A centrifugal fan's spiral housing needs a floor that fixes it to a flat steel plate and centres its inlet cone. Datum: the fan's axis, x to the front, y to the right.

The housing's wall is 2.5 mm thick. Its outer faces lie at x = 212 and -260 and y = -188 and 236 mm, joined by large arcs, with an outlet at the left rear. Four tabs on it, 8 mm wide and 3 mm long, point down at (212, 12), (-12, 236), (-260, -60) and (12, -188).

The cone's flat rim, 235.6 mm in diameter and 1.5 mm thick, lies on the plate. Wall and rim are welded to the floor. Nine M6 studs with 7.5 mm collars stand on the plate about 16 mm outside the wall; their nuts are 14.2 mm wide. A rib limits the room to x = 258 mm, and a flange to y = 268 mm.

When the fan is lifted, 260 N hangs from the studs. The air is filtered but may be oily, at 5 to 40 °C. We build 400 a year.

The floor's main task is to hold wall and cone in a fixed relation. I laser-cut everything that locates them in one go, from 4 mm mild steel S235.

The bore is 235.8 mm, so the cone's rim has 0.1 mm of play all round. Four slots take the wall's tabs, with 0.1 mm behind each tab's inner face. As the tabs face four ways, they fix the wall in both directions. They are 3 mm long in a 4 mm plate, so none sticks out below and the base lies flat.

The outline follows the wall 28 mm outside it, 528 x 480 mm in all. That leaves room for the nuts beside the wall, and 7 mm or more of steel outside each stud hole. It ends 18 mm short of the rib and 4 mm short of the flange.

The nine holes are 9 mm, loose round the studs' collars, since the cone is centred by the bore and not by the studs. Lifting puts only 260 / 9 = 29 N on each.

The model, in build123d:

```python
"""Scroll base. Its bore centres the inlet cone by the rim. The wheel's gap of 3 is gauged through the cone before the scroll goes on the fan plate."""

from build123d import *

WALL = 2.5
BAR = 4
PLATE = 5
SCROLL_PATH = [(-118, -133), (-63, -188), (212, -188), (212, 236), (-260, 236), (-260, -133)]
SCROLL_RADII = (168, 192, 216, 240)
TAB_AT = [(212, 12), (-12, 236), (-260, -60), (12, -188)]
TAB_W = 8
TAB_PLAY = 0.1
SCROLL_MARGIN = 28
SCROLL_STUDS = [(-276, -110), (-273, 34), (-190, 186), (0, 252), (150, 192), (222, 72), (216, -64), (134, -168), (-20, -202)]
STUD_HOLE = 9
CONE_RIM = 117.8
QUARTERS = [Rot(0, 0, 90 * k) for k in range(4)]
SCROLL_TABS = [Pos(*at) * turn for at, turn in zip(TAB_AT, QUARTERS)]


def beside(points, distance):
    """The line that runs parallel to these points, on their left."""
    points = [Vector(point) for point in points]
    lefts = [(b - a).normalized().rotate(Axis.Z, 90) for a, b in zip(points, points[1:])]
    return [point + (a + b) * (distance / (1 + a.dot(b))) for point, a, b in zip(points, [lefts[0], *lefts], [*lefts, lefts[-1]])]


def pierce(places, diameter, depth=PLATE + 1):
    with Locations(*places):
        Cylinder(diameter / 2, 2 * depth, mode=Mode.SUBTRACT)


def scroll_outline(margin):
    corners = beside(SCROLL_PATH, -margin)
    with BuildSketch() as outline:
        Polygon((corners[-1].X, corners[0].Y), *corners[:-1], align=None)
        for corner, radius in zip(corners[1:], SCROLL_RADII):
            fillet(outline.vertices().sort_by_distance(corner)[0], radius + WALL + margin)
    return outline.sketch


def scroll_plate(margin, bore):
    """A plate that follows the wall at this margin outside it, with slots for the wall's tabs."""
    with BuildPart() as plate:
        extrude(scroll_outline(margin), amount=BAR)
        pierce([Pos()], bore)
        with Locations(*SCROLL_TABS), Locations((-WALL - TAB_PLAY, 0)):
            Box(BAR, TAB_W + 2 * TAB_PLAY, BAR, align=(Align.MIN, Align.CENTER, Align.MIN), mode=Mode.SUBTRACT)
    return plate.part


with BuildPart() as base:
    add(scroll_plate(SCROLL_MARGIN, 2 * (CONE_RIM + TAB_PLAY)))
    pierce([Pos(*stud) for stud in SCROLL_STUDS], STUD_HOLE)

result = base.part
```
